Five wires, each 2.8 mm across, leave a cast box side by side through a notch in its wall, and this piece has to close the notch while liquid resin is poured inside to 1.5 mm below the rim. Afterwards it cushions the wires against vibration, mud and water.

The notch is 33.4 mm wide at the rim and 11 mm deep, its sides lean in 2.2 degrees and its corners have a 2 mm radius. The wall is 1.6 mm thick at the rim and 2.3 mm at the sill; its outer face leans 1.5 degrees, its inner face 2.2. The wires lie 5 mm apart, 8.5 mm below the rim. Nothing may stand above the rim, which bolts to a frame. Inside, a circuit board's edge lies 3.1 mm in from the rim's inner edge, with its top 12.5 mm down. We need 30,000 a year.

Sealing against thin resin takes light squeeze everywhere, so I mould it in EPDM and let the groove follow the wall's own draft. The groove pinches the wall by 0.1 mm a face, and the web is 0.2 mm larger than the notch at its sides and sill.

The outer flange is 39.5 mm wide and covers the notch by about 3 mm a side at the rim. The inner flange is 37.5 mm wide, and the resin sets round it and locks it in. Flared lips let the groove find the sill as the piece slides down. The inner flange's lower edge is also bevelled, 1 mm in and 2 mm up, which keeps it off the board.

The wire holes are 2.4 mm, so they grip 2.8 mm wire by 0.2 mm all round. One slide carries all five pins. The top is moulded 0.8 mm below the rim, because it rises once the piece is squeezed into place. Sill and sides displace about 11 mm2 of the web's section and the five wires 8 mm2; over the 33.4 mm width that can lift the top by up to 0.6 mm. Moulded only 0.2 mm down, it would then stand 0.4 mm above the rim and the frame would press on it; from 0.8 mm down it stays 0.2 mm below. Even if it doesn't rise at all, it is 0.7 mm above the resin.

CAD program (build123d, mm):

```python
"""Grommet. Drawn as moulded: the groove follows the wall's draft, and its lips are flared to pass the sill.

The box's rim lies at Z = 32 and its middle at Y = 0; the wires leave toward -Y.
"""

from math import radians, tan
from build123d import *

WIDTH = 58
HEIGHT = 32
PARTING_Z = 20.5
DRAFT = 1.5
CORE_DRAFT = 2.2
POCKET_W = 54.2
NOTCH_W, NOTCH_Z, GROMMET_Z, GROMMET_R, GROMMET_EDGE_R = 33.4, 21, 31.2, 2, 0.8  # squeezed into place, the top rises by up to 0.6
WALL_SQUEEZE, WEB_SQUEEZE, LEAD_IN, LIP_CHAMFER = 0.1, 0.2, 0.6, 2
OUTSIDE_Y, INSIDE_Y = -31.2, -23.6
OUTER_FLANGE, INNER_FLANGE = (39.5, 13.5), (37.5, 19.4)  # width, and height of the lower edge
WIRE_PITCH = 5
WIRE_Z = 23.5
WIRE_GRIP_D = 2.4
WIRE_HOLES = {"U": (-17.5, 9), "PLUS": (-8, -9), "V": (17.5, 9), "MINUS": (11.5, -9), "W": (17.5, -9)}
UPRIGHT = (Align.CENTER, Align.MIN)


def up(z):
    return Plane.XY.offset(z)


def lean(depth, angle):
    return depth * tan(radians(angle))


def level(edges, z):
    """The edges that lie flat at height z."""
    return ShapeList(e for e in edges if all(abs((e @ u).Z - z) < 0.001 for u in (0, 0.5, 1)))


def make_notch(y, depth, oversize=0):
    """The wall's opening for the grommet, outward from y."""
    with BuildPart() as notch:
        with BuildSketch(Plane.XZ.offset(-y)) as outline:
            with Locations((0, HEIGHT)):
                Trapezoid(NOTCH_W + 2 * oversize, HEIGHT - NOTCH_Z + oversize, 90 - CORE_DRAFT, rotation=180, align=UPRIGHT)
            fillet(outline.vertices().group_by(Axis.Y)[0], GROMMET_R)
        extrude(amount=depth)
    return notch.part


web = make_notch(INSIDE_Y - LIP_CHAMFER, INSIDE_Y - LIP_CHAMFER - OUTSIDE_Y, WEB_SQUEEZE)
(outer_w, outer_z), (inner_w, inner_z) = OUTER_FLANGE, INNER_FLANGE
outer = [(lean(z - PARTING_Z, DRAFT) - WIDTH / 2 + WALL_SQUEEZE, z) for z in (HEIGHT, PARTING_Z)]
inner = [(lean(HEIGHT - z, CORE_DRAFT) - POCKET_W / 2 - WALL_SQUEEZE, z) for z in (inner_z + LEAD_IN, HEIGHT)]
outer_y, inner_y, middle_y = outer[1][0], inner[0][0], -(WIDTH + POCKET_W) / 4
with BuildPart() as grommet:
    for wide, low, face_y in ((outer_w, outer_z, OUTSIDE_Y), (inner_w, inner_z, INSIDE_Y)):
        with BuildSketch(Plane.XZ.offset(-middle_y)) as flange:
            with Locations((0, low)):
                Rectangle(wide, HEIGHT - low, align=UPRIGHT)
            fillet(flange.vertices().group_by(Axis.Y)[0], GROMMET_R)
        extrude(amount=middle_y - face_y)
    with BuildSketch(Plane.YZ):
        Polygon(*outer, (outer_y, outer_z + 2 * LEAD_IN), (outer_y - LEAD_IN, outer_z), (INSIDE_Y, outer_z), (INSIDE_Y, inner_z + LIP_CHAMFER),
                (INSIDE_Y - LIP_CHAMFER / 2, inner_z), (inner_y + LEAD_IN, inner_z), *inner, align=None)
    extrude(amount=outer_w, both=True, mode=Mode.SUBTRACT)
    add(web)
    split(bisect_by=up(GROMMET_Z), keep=Keep.BOTTOM)
    rim = grommet.faces().sort_by(Axis.Y)[0].edges()
    fillet(rim - level(rim, GROMMET_Z), GROMMET_EDGE_R)
    with BuildSketch(Plane.XZ):
        with Locations((0, WIRE_Z)), GridLocations(WIRE_PITCH, 0, len(WIRE_HOLES), 1):
            Circle(WIRE_GRIP_D / 2)
    extrude(amount=WIDTH, mode=Mode.SUBTRACT)

result = grommet.part
```
